Needed 800,000 times a year, this piece carries the bearings and wound stator of a small outrunner motor and fixes them to a drone's arm. It stands on a 1 mm deck, the datum, in a pocket 16.7 mm across, with holes for 1.4 mm screws from below on a 6 mm radius at 0, 120 and 240°; the screws reach 3 mm above the deck. The stator has a 7.04 mm bore and sits from 4.8 to 7.8 mm up, with windings down to 4.05 mm. Two bearings of 2 x 5 x 2.5 mm guide the shaft, and three 0.7 mm wires leave at 180°. The motor gives 5.6 N mm and 0.53 N of lift at 9,900 rpm. If a blade is lost, 17 N pulls sideways 14.4 mm above the deck. The windings run warm.

Stator and bearings must share one axis, so a single tube carries both. Glass-filled nylon keeps its stiffness near warm windings, and moulding suits the volume.

The tube is 7 mm outside at the stator. Bearing seats of 5.04 mm open at its two ends, which puts the centres 5.3 mm apart, as far as the height allows. If a blade is lost, the lower bearing reacts with 17 x 7.85 / 5.3 = 25 N and the upper with 42 N. Each mould half forms one seat, so the seats may be slightly offset; the glue gap and a mandrel align the bearings.

The flange is 16.6 mm across and 1 mm thick. Three bosses rise to 3.6 mm, take the screws' full 3 mm and stay 0.45 mm below the windings. Ribs tie them to the tube. A notch passes the wires, and the gate sits on a flat 0.6 mm behind the rim, so its stub clears the pocket.

CAD program (CadQuery, mm):

```python
"""Motor base. The motor's axis is the z axis; the top of the deck, on which the base stands, is at z = 4.4."""

import math
import cadquery as cq

DRAFT = 1.0
GATE_SINK = 0.6                             # a gate lies this far behind a face that fits or slides
PILOT_D = 1.1
POD_H = 8.2
POD_DECK = (3.4, 4.4)
STATOR_Z = 9.2
STATOR_H = 3
TUBE_D = 7
GLUE_GAP = 0.01                             # half the gap a side at bearings and stator
BEARING_D, BEARING_H = 5, 2.5               # MR52ZZ
BASE_D, MOTOR_SCREW_R = 16.6, 6
BASE_GATE_Y = BASE_D / 2 - GATE_SINK
BEARING_ZS = (POD_DECK[1], STATOR_Z + STATOR_H - BEARING_H)
PIN_DRAFT = 0.6
CHAMFER = 0.2


def tan(degrees):
    return math.tan(math.radians(degrees))


z0, top = POD_DECK[1], STATOR_Z + STATOR_H
lean = tan(PIN_DRAFT)
shoulder_r = (TUBE_D + 0.9) / 2

# disc, shoulder and stator tube
base = (
    cq.Workplane("XZ")
    .polyline([
        (0, z0),
        (BASE_D / 2, z0),
        (BASE_D / 2 - lean, z0 + 1),
        (shoulder_r - lean, z0 + 1),
        (shoulder_r - (STATOR_Z - z0) * lean, STATOR_Z),
        (TUBE_D / 2, STATOR_Z),
        (TUBE_D / 2, top - CHAMFER),
        (TUBE_D / 2 - CHAMFER, top),
        (0, top),
    ])
    .close()
    .revolve(360, (0, 0, 0), (0, 1, 0))
)

# notch for the leads
base = base.cut(cq.Workplane("XY").box(6.6, 3.4, 3).translate((-BASE_D / 2, 0, z0)))

# a flat for the gate's vestige
flat = (
    cq.Workplane("YZ")
    .polyline([
        (BASE_GATE_Y + tan(DRAFT), z0 - 1),
        (BASE_D, z0 - 1),
        (BASE_D, z0 + 2),
        (BASE_GATE_Y - 2 * tan(DRAFT), z0 + 2),
    ])
    .close()
    .extrude(5, both=True)
)
base = base.cut(flat)

# screw bosses, each with a rib to the tube
boss_h = POD_H - 0.2 - z0
boss = cq.Workplane(
    obj=cq.Solid.makeCone(2.9 / 2, 2.9 / 2 - boss_h * lean, boss_h, cq.Vector(MOTOR_SCREW_R, 0, z0))
)
rib = (
    cq.Workplane("XY", origin=((3 + MOTOR_SCREW_R) / 2, 0, z0))
    .rect(MOTOR_SCREW_R - 3, 1.8)
    .extrude(POD_H - 0.6 - z0, taper=DRAFT)
)
for angle in (0, 120, 240):
    base = base.union(boss.rotate((0, 0, 0), (0, 0, 1), angle))
    base = base.union(rib.rotate((0, 0, 0), (0, 0, 1), angle))

pilots = (
    cq.Workplane("XY", origin=(0, 0, z0))
    .polarArray(MOTOR_SCREW_R, 0, 360, 3)
    .circle(PILOT_D / 2)
    .extrude(POD_H - z0)
)
base = base.cut(pilots)

# the bearings are bonded in, on a mandrel
bore_r = (BEARING_D - 0.7) / 2
seat_r = BEARING_D / 2 + 2 * GLUE_GAP
bore = (
    cq.Workplane("XZ")
    .polyline([
        (0, z0),
        (seat_r + CHAMFER, z0),
        (seat_r, z0 + CHAMFER),
        (seat_r, BEARING_ZS[0] + BEARING_H),
        (bore_r, BEARING_ZS[0] + BEARING_H),
        (bore_r, BEARING_ZS[1]),
        (seat_r, BEARING_ZS[1]),
        (seat_r, top - CHAMFER),
        (seat_r + CHAMFER, top),
        (0, top),
    ])
    .close()
    .revolve(360, (0, 0, 0), (0, 1, 0))
)

result = base.cut(bore)
```
